Two 50 mm square tubes meet in a T on a tractor rake, and the owner must be able to bolt them together at home. Design the plate that goes above and below the joint. The pair is welded into one socket that slides over both tubes. Two a rake, 3,000 a year.

With the cross tube's centre as datum, vertical M10 bolts pass through the cross tube at 0 and 65 mm either side, and through the other tube at 45, 98 and 151 mm behind. With 0.5 mm of mill tolerance and 0.1 mm of coat a side, the tubes may reach 50.7 mm in height.

A deck level with the lower plate turns 30 degrees each way about a point 248 mm behind. Its front edge is 28 mm ahead of that point and 256 mm wide.

The joint carries 670 N m in pitch and 244 N m in yaw, in wet, dirty conditions.

The plate is wide at the cross tube, where the outer bolts resist yaw: 244 N m over 130 mm is 1.9 kN a bolt. It is 188 mm wide between bends there and narrows to 45 mm at the nose, 168 mm back, which keeps it out of the turning deck's way.

Both slanting edges are folded through 90 degrees. Each flange covers half of the 51 mm inside height, so two identical plates butt edge to edge and a seam weld closes them into a box. The socket's own coat takes 0.2 mm of that height and leaves 50.8 mm for the tubes, so the pair is welded round a gauge block. At the nose the flanges come to about 1 mm off the tube's sides.

The sheet is 4 mm S235. Pitch puts 670 / 0.055 = 12 kN in each plate, or 20 MPa across the three holes at the cross tube. Shared by those three bolts, it bears on the sheet at about 100 MPa, and yaw adds about 24 MPa at the outer two; the steel yields at 235 MPa. The plate is laser cut with six 11 mm holes, folded at 4 mm inside radius, and powder coated once the pair is welded.

The part in CadQuery (millimetres):

```python
"""Joint plate, the upper one of the pair.

x runs rearward from the cross tube's centre. z = 0 is the plate's inside face, 25.5 mm above that centre.
"""

from math import atan2, cos, hypot, pi, sin
import cadquery as cq

SHEET, SHEET_R = 4, 4
TUBE = 50
SOCKET_FRONT, SOCKET_SHOULDER, SOCKET_NOSE = -26, 25, 168
SOCKET_W, NOSE_W = 188, 45
SOCKET_H = TUBE + 1  # inside: it slides over the largest coated tube, and the bolts then draw its plates in
JOINT_HOLE = 11
CROSS_BOLTS = [-65, 0, 65]
BOOM_BOLTS = [45 + 53 * i for i in range(3)]
JOINT_BOLTS = [(0, y) for y in CROSS_BOLTS] + [(x, 0) for x in BOOM_BOLTS]
SLANT = atan2((SOCKET_W - NOSE_W) / 2, SOCKET_NOSE - SOCKET_SHOULDER)
SLANT_L = hypot((SOCKET_W - NOSE_W) / 2, SOCKET_NOSE - SOCKET_SHOULDER)


def socket_plate():
    """The flat of a joint plate between its two bends, with the bolt holes."""
    half = [(SOCKET_FRONT, -SOCKET_W / 2), (SOCKET_SHOULDER, -SOCKET_W / 2), (SOCKET_NOSE, -NOSE_W / 2)]
    return (
        cq.Workplane("XY")
        .polyline(half + [(x, -y) for x, y in reversed(half)])
        .close()
        .extrude(SHEET)
        .edges("|Z and <X")
        .fillet(2)
        .faces(">Z")
        .workplane(origin=(0, 0, 0))
        .pushPoints(JOINT_BOLTS)
        .hole(JOINT_HOLE)
    )


edge = cq.Plane(
    origin=(SOCKET_SHOULDER, -SOCKET_W / 2, 0),
    xDir=(sin(SLANT), -cos(SLANT), 0),
    normal=(-cos(SLANT), -sin(SLANT), 0),
)
out = SHEET_R + SHEET  # outside radius of the bend
mid = sin(pi / 4)

# each flange closes half of the socket's side
flange = (
    cq.Workplane(edge)
    .moveTo(-SHEET, 0)
    .lineTo(0, 0)
    .threePointArc((SHEET_R * mid, SHEET_R * mid - SHEET_R), (SHEET_R, -SHEET_R))
    .lineTo(SHEET_R, -SOCKET_H / 2)
    .lineTo(out, -SOCKET_H / 2)
    .lineTo(out, -SHEET_R)
    .threePointArc((out * mid, out * mid - SHEET_R), (0, SHEET))
    .lineTo(-SHEET, SHEET)
    .close()
    .extrude(-SLANT_L)
)

result = socket_plate().union(flange).union(flange.mirror("XZ"))
```
